Two of these contacts carry up to 100 mA from a plug to the circuit board of a 24 V solenoid, and 200,000 are needed a year. Heights are from the board's top: the board is 0.8 mm thick with a plated slot of 1.6 × 0.8 mm, a plastic cover over it ends at 2.6, moulded plastic then fills up to the plug's face at 5.3, and the plug takes a blade 2.2 × 0.6 mm that reaches 13.7. The contact is soldered to the board before the plastic goes round it, and pulling off the plug must not load the solder.

Everything lies in one plane, so the contact is a flat blank from 0.6 mm brass strip, with no bends. C260 blanks well and conducts far more than 100 mA at this section; a tin coat helps both the soldering and the plug's contact.

The foot narrows to a tang 1 mm wide and 1.6 long, which passes through the slot and leaves 0.8 mm below the board for solder. Its shoulders stand on the board and set the height.

Just above the cover, from 2.6 to 3.6 mm, the blade is waisted to 1.4 mm. The moulded plastic fills that neck and takes the plug's pull before it reaches the solder. The tip is rounded by 0.7 mm at each corner to lead into the plug. Tumbling takes off the blanking burr.

The model, in build123d:

```python
"""Terminal. Z = 0 is the solenoid's axis, 9.5 mm below the board's top."""

from build123d import *

YOKE_T = 1.5
YOKE_Z = 7.2
PLINTH = 14.8
BLADE_W = 2.2
BLADE_T = 0.6
BLADE_TOP = 23.2
NUT_L = 5.7
NUT_TOP = PLINTH + 3
BOARD_T = 0.8
TANG_W = 1
TANG_L = 1.6
NECK_W = 1.4
NECK_H = 1
BOARD_Z = YOKE_Z + YOKE_T
BOARD_TOP, CARRIER_TOP = BOARD_Z + BOARD_T, NUT_TOP - NUT_L


def rounded(corners):
    """An outline from corners given as x, y and radius."""
    with BuildSketch() as outline:
        Polygon(*[corner[:2] for corner in corners], align=None)
        for x, y, radius in corners:
            if radius:
                fillet(outline.vertices().sort_by_distance((x, y))[0], radius)
    return outline.sketch


def blade_outline():
    """The plug's blade: its tang stands in the board and its shoulders on it, and its neck keys it in the moulded plastic."""
    tang, neck, edge = TANG_W / 2, NECK_W / 2, BLADE_W / 2
    side = [(tang, BOARD_TOP - TANG_L, 0.3), (tang, BOARD_TOP, 0.1), (edge, BOARD_TOP, 0.2),
            (edge, CARRIER_TOP, 0.1), (neck, CARRIER_TOP, 0.25), (neck, CARRIER_TOP + NECK_H, 0.25), (edge, CARRIER_TOP + NECK_H, 0.1),
            (edge, BLADE_TOP, 0.7)]
    return side + [(-x, z, radius) for x, z, radius in reversed(side)]


with BuildPart() as p:
    with BuildSketch(Plane.XZ):
        add(rounded(blade_outline()))
    extrude(amount=BLADE_T / 2, both=True)

result = p.part
```
